- A glowing ring round a microphone's selector knob, and the knob's end stop.
- Forward sizes are from the body's axis; the rest are from the knob's centre.
- Behind: a circuit board, face at 19 mm, 1.6 mm thick, carries green lamps under the ring. Leave them 2 mm. It has four 2.1 mm holes on a 31.5 mm circle, at 45 degrees to upright.
- Around: a panel with a hole about 32 mm across; its inner face has a radius of about 29.3 mm and its outer one about 31.7 mm. The panel is screwed toward the board.
- Within: the knob, 26.5 mm across, with its back at 27.5 mm. Behind it, a tab 5 mm wide reaches back 3 mm, between radii of 11.25 and 13.25 mm. It hangs straight down at mid setting.
- The knob must stop 90 degrees each way, and may be forced with 0.5 N m.
- 50,000 a year.

Light has to spread from a few lamps into an even ring, and the stops have to be tough. Diffusing polycarbonate does both, moulded with a straight pull.

The ring is 31.5 mm across with a 27.5 mm bore, so the knob turns free inside. It starts 2 mm in front of the board, over the lamps, and its face follows the body's curve, 0.3 mm proud.

Four feet bridge from board to panel and are pinched between them, so the ring needs no screws. A 1.9 mm dowel under each foot enters the board. Torque puts 0.5 N m / 15.75 mm / 4 = 8 N on each, and the stop's one-sided push adds 41 / 4 = 10 N.

Two stops stand inside the bore, left and right, just above the knob's centre line. Their lower faces lie half a tab's width above it, so the tab lands flat after 90 degrees. It presses with 0.5 N m / 12.25 mm = 41 N on 2 × 2.7 mm, or about 8 MPa.

CAD program (CadQuery, mm):

```python
"""Light ring. The origin is on the body's axis, 22.5 mm above the knob's centre; Z is up, and the front looks to -X."""

from math import radians, tan
import cadquery as cq

BODY_R = 32
SEAM_Z = -2
BOTTOM_Z = -68.5
CORNER_R = 20
TAPER = 0.7
ROOM_R = 29.7
FLOOR_Z = -64.5
ROOM_CORNER = 15.5
ROOM_TAPER = 1.2
WALL = 2
DRAFT = 1
PLAY = 0.15
SELECTOR_Z = -22.5
SELECTOR_D = 26.5
RING_D, RING_BORE, RING_PROUD = 31.5, 27.5, 0.3
KNOB_BACK = 27.5
RING_BACK = 21
CONTROL_FACE = 19
TAB_W = 5
DOWEL_D = 1.9
BOARD_T = 1.6


def run(height, angle=DRAFT):
    """How far a wall leans over its height."""
    return height * tan(radians(angle))


def front(forward, z=0):
    """A plane that faces the user."""
    return cq.Plane(origin=(-forward, 0, z), xDir=(0, -1, 0), normal=(-1, 0, 0))


def cup(r, bottom, corner, taper, gap):
    """A tapering solid under the seam with a round corner, less gap all round."""
    foot = r - gap - run(SEAM_Z - bottom - gap, taper)
    return (
        cq.Workplane("XZ")
        .polyline([(0, SEAM_Z), (0, bottom + gap), (foot, bottom + gap), (r - gap, SEAM_Z)])
        .close()
        .revolve(360, (0, 0), (0, 1))
        .faces("<Z")
        .edges()
        .fillet(corner - gap)
    )


def skin(gap=0):
    return cup(BODY_R, BOTTOM_Z, CORNER_R, TAPER, gap)


def room(gap=0):
    return cup(ROOM_R, FLOOR_Z, ROOM_CORNER, ROOM_TAPER, gap)


back, length = front(RING_BACK, SELECTOR_Z), BODY_R + 1 - RING_BACK
inward = cq.Plane(origin=(-RING_BACK, 0, SELECTOR_Z), xDir=(0, -1, 0), normal=(1, 0, 0))

# are pinched between board and panel, and dowelled in the board
feet = (
    cq.Workplane(back)
    .polarArray(RING_D / 2, 45, 360, 4)
    .rect(3.6, 2.4)
    .extrude(length, taper=DRAFT)
)
soles = (
    cq.Workplane(inward)
    .polarArray(RING_D / 2, 45, 360, 4)
    .rect(3.6, 2.4)
    .extrude(RING_BACK - CONTROL_FACE, taper=DRAFT)
)
dowels = (
    cq.Workplane(front(CONTROL_FACE, SELECTOR_Z))
    .polarArray(RING_D / 2, 45, 360, 4)
    .circle(DOWEL_D / 2)
    .extrude(-BOARD_T)
)
feet = feet.union(soles).union(dowels).intersect(room())

outside = cq.Solid.makeCone(
    RING_D / 2 + run(length) / 2, RING_D / 2 - run(length) / 2, length, back.origin, back.zDir
)
bore = cq.Solid.makeCone(RING_BORE / 2 - run(length), RING_BORE / 2, length, back.origin, back.zDir)

# stops for the selector's tab
stops = (
    cq.Workplane(back)
    .center(0, TAB_W / 2 - run(KNOB_BACK - RING_BACK) + WALL / 2)
    .rarray(SELECTOR_D - 1.5, 1, 2, 1)
    .rect(3, WALL)
    .extrude(KNOB_BACK - RING_BACK - 2 * PLAY, taper=DRAFT)
)

ring = (
    cq.Workplane(obj=outside)
    .cut(cq.Workplane(obj=bore))
    .intersect(skin(-RING_PROUD))
    .union(feet)
    .union(stops)
)

result = ring
```
